Twelve cables rise on the axis of a robot's turning waist through a fixed tube, 60 mm across, which ends 4 mm below the waist's deck inside a 68 mm hole; this part turns with the deck, closes the hole against dust and chips, and carries the rubber cord grip that holds the cables. The grip snaps into a 52 mm hole in material 4 mm thick, and its bead hangs 3 mm below. From the axis, two M4 threads, 7 mm deep, lie at x = -30, y = 36 and -36; the deck is milled flat to 88 mm across and round both threads, and 100 parts are needed a year.

The cord grip fixes the middle: a 52 mm hole in 4 mm plate. Its bead then ends 1 mm above the fixed tube, so nothing rubs when the waist turns.

For the outside I take a disc of 86 mm, just inside the flat. It covers the 68 mm hole with 9 mm to spare all round, which is enough width for a bed of sealant. The threads lie 47 mm from the axis, beyond the disc's edge. A disc large enough to take them in would run off the flat, so two round ears of 13 mm reach out to them, with 4.5 mm holes and a radius of 2 where they leave the disc. An M4 x 10 screw gets 6 mm of thread.

All of this is one flat outline, so it is laser-cut from S235 and powder coated.

The model, in build123d:

```python
"""Waist cap."""

from types import SimpleNamespace as Sizes
from build123d import *

CLEARANCE = {3: 3.4, 4: 4.5, 5: 5.5, 6: 6.6, 8: 9.0, 10: 11.0, 16: 18.0}
CAP1 = Sizes(d=86, t=4, hole=52, ear=13, screws=[(-30, 36), (-30, -36)])  # it shuts the deck's 68 mm hole round the fixed tube; its grommet grips the cables

with BuildPart() as part:  # it is bedded in sealant
    with BuildSketch() as plate:
        Circle(CAP1.d / 2)
        with Locations(CAP1.screws):
            Circle(CAP1.ear / 2)
        fillet(plate.vertices().filter_by(lambda v: abs(v.Y) > CAP1.ear), 2)
        Circle(CAP1.hole / 2, mode=Mode.SUBTRACT)
        with Locations(CAP1.screws):
            Circle(CLEARANCE[4] / 2, mode=Mode.SUBTRACT)
    extrude(amount=CAP1.t)

result = part.part
```
